- Keeps the heat of a laser tube off the power module beside it.
- Datum: the module's centre, on the chassis floor.
- Module: 66 long, 18 wide, 25 mm high. Two M3 screws come up through the floor into it, 25 mm either side of centre. Its case may reach 60 °C.
- Heater: a cylinder 25.6 mm across and 66 mm long at 70 °C, parallel to the module. Its axis is 27 mm to the side and 21 mm up, so 5.2 mm of air separates the two.
- A tube support stands 35 mm from centre at one end.
- The floor is cooler than both and can take heat. No fan.
- No load but the screws' clamping.
- 200 a year, without press tools.

In a 5.2 mm gap the shield has to be thin and must touch neither side. Sheet of 0.76 mm stands 1.5 mm off the module and leaves 2.9 mm to the heater.

It is an L with one bend of 1 mm inside radius. The foot lies under the module and is clamped by the module's own two screws through 3.4 mm holes, so it needs no fixing of its own and leads its heat into the floor. The upright is 28 mm high, a little above the module's top, and 68 mm long, which overlaps the module by 1 mm at each end and clears the tube support by 1 mm.

The 5052 sheet is cut by laser and bent, so it needs no press tool. It is left bright, because bare aluminium takes up and gives off far less radiant heat than an anodised face.

The model, in CadQuery:

```python
"""Heat shield. Bright sheet between heater and module; its foot leads the heat into the chassis."""

import cadquery as cq

CLEAR = {2.5: 2.7, 3: 3.4, 4: 4.5}
SUPPLY_SIZE = (66, 18, 25)
SUPPLY_HOLES = (-25, 25)
SHIELD_T, SHIELD_R, SHIELD_L, SHIELD_H, SHIELD_Y = 0.76, 1, 68, 28, SUPPLY_SIZE[1] / 2 + 1.5

back, out = -SUPPLY_SIZE[1] / 2, SHIELD_Y + SHIELD_T
part = (
    cq.Workplane("YZ")
    .workplane(offset=-SHIELD_L / 2)
    .moveTo(back, 0)
    .lineTo(out - SHIELD_R - SHIELD_T, 0)
    .tangentArcPoint((SHIELD_R + SHIELD_T, SHIELD_R + SHIELD_T))
    .lineTo(out, SHIELD_H)
    .lineTo(SHIELD_Y, SHIELD_H)
    .lineTo(SHIELD_Y, SHIELD_T + SHIELD_R)
    .tangentArcPoint((-SHIELD_R, -SHIELD_R))
    .lineTo(back, SHIELD_T)
    .close()
    .extrude(SHIELD_L)
)
holes = (
    cq.Workplane("XY")
    .pushPoints([(x, 0) for x in SUPPLY_HOLES])
    .circle(CLEAR[3] / 2)
    .extrude(SHIELD_T)
)

result = part.cut(holes)
```
